- Outer frame of a round wall clock of 3.6 kg. It carries all the rest and is seen from the front and the side.
- Depths count back from its front face.
- Dial: a disc 517 mm across, from 7 to 16 mm deep. It must stay visible out to radius 240.
- Twelve flat spokes, 10 mm wide, at the half hours. They end at radius 254 and are welded on from behind, with their front faces 5 mm deep.
- Six M5 pillars, 8 mm across flats, behind the front at radius 258.5, at the even hours. Their screws have 9.5 mm heads.
- A hanger with a 30 mm wide foot is welded inside the top. Its wall face is 55 mm deep, and the rim must not touch the wall there.
- Load: 140 N at the hanger.
- At most 600 mm across.
- Dry rooms; 20,000 a year.

The rim needs a front to screw through, a wall to hide the works and an edge for the spokes. One bent section in 1 mm DC01 steel gives all three.

The wall is 533 mm across and 54 mm deep, which keeps its edge 1 mm off the house wall at the hanger. The flange runs in to radius 245, where a lip turns back 5 mm, so the spokes lie on its edge. The bends have a 2 mm inside radius. Between them the flange is flat from radius 248 to 263.5, just enough for the 9.5 mm screw heads in front and the pillars behind. The six holes are 5.5 mm.

A drawn rim would need a blank of about 2.5 kg for a part of 1 kg. At 20,000 a year I have strip formed to an angle, rolled into a hoop and butt welded. A restrike rounds it, turns the lip and pierces the holes, and powder coat follows the frame's welding.

The part in FreeCAD (millimetres):

```python
"""Rim. Wall, flange, and a lip on whose edge the spokes lie."""

import math

import FreeCAD as App
import Part
from FreeCAD import Vector

RIM_R, RIM_DEPTH, RIM_T, RIM_BEND = 266.5, 54, 1, 2
LIP_R, LIP_DEPTH = 245, 5
SCREWS, SCREW_R, M5_HOLE = 6, 258.5, 5.5

wall, lip = RIM_R - RIM_T, LIP_R + RIM_T
bend = RIM_BEND + RIM_T  # outer bend radius


def line(x1, z1, x2, z2):
    return Part.LineSegment(Vector(x1, 0, z1), Vector(x2, 0, z2)).toShape()


def arc(x, radius, start, end):
    """Bend around (x, -bend), angles in degrees."""
    points = []
    for angle in (start, (start + end) / 2, end):
        a = math.radians(angle)
        points.append(Vector(x + radius * math.cos(a), 0, -bend + radius * math.sin(a)))
    return Part.Arc(*points).toShape()


profile = Part.Wire([
    line(LIP_R, -LIP_DEPTH, LIP_R, -bend),
    arc(LIP_R + bend, bend, 180, 90),
    line(LIP_R + bend, 0, RIM_R - bend, 0),
    arc(RIM_R - bend, bend, 90, 0),
    line(RIM_R, -bend, RIM_R, -RIM_DEPTH),
    line(RIM_R, -RIM_DEPTH, wall, -RIM_DEPTH),
    line(wall, -RIM_DEPTH, wall, -bend),
    arc(wall - RIM_BEND, RIM_BEND, 0, 90),
    line(wall - RIM_BEND, -RIM_T, lip + RIM_BEND, -RIM_T),
    arc(lip + RIM_BEND, RIM_BEND, 90, 180),
    line(lip, -bend, lip, -LIP_DEPTH),
    line(lip, -LIP_DEPTH, LIP_R, -LIP_DEPTH),
])
rim = Part.Face(profile).revolve(Vector(0, 0, 0), Vector(0, 0, 1), 360)

holes = []
for i in range(SCREWS):
    a = math.radians(90 + i * 360 / SCREWS)
    pos = Vector(SCREW_R * math.cos(a), SCREW_R * math.sin(a), -2 * RIM_T)
    holes.append(Part.makeCylinder(M5_HOLE / 2, 3 * RIM_T, pos))
rim = rim.cut(holes)

result = rim
Part.show(result)
```
